- Covers the long side edges of a mobile robot's deck, so that they don't mark furniture or cut hands when the robot is lifted.
- Deck edge: 4.76 mm thick, square, straight for 325.7 mm.
- At the rear end the deck turns 90 degrees, at the front end 60 degrees. Similar edging continues round both corners and must meet this piece without a gap.
- Under the deck, the body wall stands 5.5 mm inside the edge. Above it, the nearest wall is 8.5 mm inside.
- The tyres stand 8.5 mm outside the deck edge and must remain the widest point.
- Indoor use, knocks at walking pace, 25 kg lifted by hand.
- Left and right sides: 60 pieces a year.

A soft U-profile pushed over the edge covers both corners of the plate at once. I choose extruded EPDM, cut from length, because the section is constant and only the ends are particular.

The slot is 4.76 mm high, the same as the deck, and 4 mm deep. That leaves 1.5 mm to the body wall below. Glue holds it, since so shallow a grip could be pulled off by hand. The walls are 2.5 mm, so the trim stands only 2.5 mm beyond the deck and stays well inside the tyres. The back is rounded at 4 mm on a height of 9.8 mm, almost a half circle.

Each end is mitred at half the corner's turn: 45 degrees at the rear and 30 at the front. The section is the same above and below its middle, so one piece turned over fits the other side.

The model, in CadQuery:

```python
"""Side trim."""

import math
import cadquery as cq

PLATE = 4.76
HALF_W, NOSE_Y, REAR_Y = 165, -152, 210
MID_FACET, FACET, FACET_TURN = 112, 60, 15
DECK_OVER = 5.5
TRIM_WALL, TRIM_GRIP = 2.5, 4


def facets(front, half, out=0.0):
    """Corners of the five-facet front, from right to left; out moves it outward square to each facet."""
    turn = math.radians(FACET_TURN)
    grow = out * math.tan(turn / 2)
    x0, y0 = MID_FACET / 2 + grow, front - out
    x1, y1 = x0 + (FACET + 2 * grow) * math.cos(turn), y0 + (FACET + 2 * grow) * math.sin(turn)
    left = [(x0, y0), (x1, y1), (half, y1 + (half - x1) * math.tan(2 * turn))]
    return [(-x, y) for x, y in left[::-1]] + left


def body_plan(out=0.0):
    """The body from above, anticlockwise from its right rear corner."""
    return [(-HALF_W - out, REAR_Y + out), *facets(NOSE_Y, HALF_W + out, out), (HALF_W + out, REAR_Y + out)]


def sides(plan):
    return list(zip(plan, plan[1:]))


def mitres(plan, end=0):
    """Half the turn at both ends of each side of an open plan."""
    points = [cq.Vector(x, y, 0) for x, y in plan]
    turns = [end, *[(b - a).getAngle(c - b) / 2 for a, b, c in zip(points, points[1:], points[2:])], end]
    return sides(turns)


TRIM_PLAN = body_plan(DECK_OVER)
TRIM_SIDES = sides(TRIM_PLAN + TRIM_PLAN[:1])
TRIM_MITRES = mitres(TRIM_PLAN[-1:] + TRIM_PLAN + TRIM_PLAN[:2])[1:-1]


def trim_strip(length):
    """A straight length of the U edge trim along x, with its round back toward -y."""
    groove = cq.Workplane("XY").box(length, TRIM_GRIP, PLATE, centered=(True, False, True))
    return (
        cq.Workplane("XY", origin=(0, -TRIM_WALL, 0))
        .box(length, TRIM_WALL + TRIM_GRIP, PLATE + 2 * TRIM_WALL, centered=(True, False, True))
        .edges("|X and <Y")
        .fillet(4)
        .edges("|X and >Y")
        .fillet(2)
        .cut(groove)
    )


k = 0

half, reach = math.dist(*TRIM_SIDES[k]) / 2, 5
start, end = [reach * math.tan(angle) for angle in TRIM_MITRES[k]]
mitred = (
    cq.Workplane("XY")
    .polyline([(-half - start, -reach), (half + end, -reach), (half - end, reach), (start - half, reach)])
    .close()
    .extrude(2 * PLATE, both=True)
)

result = trim_strip(2 * (half + reach)).intersect(mitred)
```
